- Needed: 500 a year, for the side opening through which a fume extractor's filters are changed by hand.
- Datum: centre of the opening, x toward the hinges, y up; depth is measured from the cabinet's side sheet.
- Opening 598 x 398, edged by a 3 mm bar standing 15 mm off the side. A foam strip 12 wide and 5 thick on this part runs along the bar and is to be squeezed by about 30%.
- Two hinges have their pin at x = 331. Their leaves lie on the outer face, 20 mm off the side, each with two M5 screws at x = 314, y = ±125 and ±155.
- Two quarter-turn latches, M22 with flats 20 apart, at x = -278, y = ±176.
- Screw heads on the side sheet stand 2.75 mm high.
- The cabinet's front edge is at x = -331.
- Suction inside reaches roughly 1.5 kPa with the hood shut.

The opening needs a stiff, light cover that presses evenly on foam. A shallow pan does that: 1.5 mm DC01, laser-cut, folded on four sides and powder-coated. At 1.5 kPa the suction pulls with about 0.238 m² x 1,500 Pa = 360 N, toward the seal, so the latches don't carry it.

The inner face lies 18.5 mm off the side. With 5 mm of foam and a 15 mm bar, the squeeze is 1.5 mm, or 30%.

Length and height are 650 x 426 mm. The length leaves room for the hinge nuts between the foam, which ends at x = 306.5, and the folded edge. The rim is 17 mm deep, so it stops 3 mm off the side and passes over the screw heads.

The latch holes are round with four flats 20.4 mm apart, so the housings can't turn. Four 8 mm holes take clinch nuts for the hinge screws.

The part in CadQuery (millimetres):

```python
"""Door. z = 0 is its outer face, 20 mm off the cabinet's side sheet, and z runs toward the cabinet."""

import math

import cadquery as cq

T = 1.5
CLINCH = {3: (6, 7.5, 3.6), 5: (8, 10.5, 5.2), 6: (8.75, 11, 4)}  # clinch nuts by thread: hole, outside, height
PILOT = CLINCH[5][0]
DOOR_W, DOOR_H, DOOR_OUT = 650, 426, 20
HINGE_Z = 140
LATCH_Z = 176
LATCH_IN = 47

HINGES = [(DOOR_W / 2 + 6, z) for z in (-HINGE_Z, HINGE_Z)]
LATCHES = [(LATCH_IN - DOOR_W / 2, z) for z in (-LATCH_Z, LATCH_Z)]
LEAF_HOLES = [(-17, y) for y in (-15, 15)]
LEAF_SCREWS = [(hx + x, hy + y) for hx, hy in HINGES for x, y in LEAF_HOLES]


def flange(length, leg, t=T, ears=0):
    """A flange along x with an inside radius of t. Its outer edge is on the x axis; ears lengthen the leg to close a box corner."""
    k = math.sqrt(0.5)
    bend = (
        cq.Workplane("YZ")
        .moveTo(0, 2 * t)
        .threePointArc((2 * t * (1 - k), 2 * t * (1 - k)), (2 * t, 0))
        .lineTo(2 * t, t)
        .threePointArc((t * (2 - k), t * (2 - k)), (t, 2 * t))
        .close()
        .extrude(length / 2, both=True)
    )
    wall = (
        cq.Workplane("XY", origin=(0, 0, 2 * t))
        .box(length + 2 * ears, t, leg - 2 * t, centered=(True, False, False))
    )
    return bend.union(wall)


def pan(width, length, depth, t):
    """A tray with four flanges and closed corners."""
    tray = cq.Workplane("XY").box(width - 4 * t, length - 4 * t, t, centered=(True, True, False))
    for angle, across, along in ((0, length, width), (90, width, length)):
        side = flange(along - 4 * t, depth, t, t - 0.2).translate((0, -across / 2, 0))
        for turn in (angle, angle + 180):
            tray = tray.union(side.rotate((0, 0, 0), (0, 0, 1), turn))
    return tray


# the quarter-turn latch's cut-out of 22.5 with four flats
latches = (
    cq.Workplane("XY").pushPoints(LATCHES).circle(11.3).extrude(T)
    .intersect(cq.Workplane("XY").pushPoints(LATCHES).rect(20.4, 20.4).extrude(T))
)
screws = cq.Workplane("XY").pushPoints(LEAF_SCREWS).circle(PILOT / 2).extrude(T)

result = (
    pan(DOOR_W, DOOR_H, DOOR_OUT - 3, T)  # its rim clears the side's screws
    .cut(latches)
    .cut(screws)
)
```
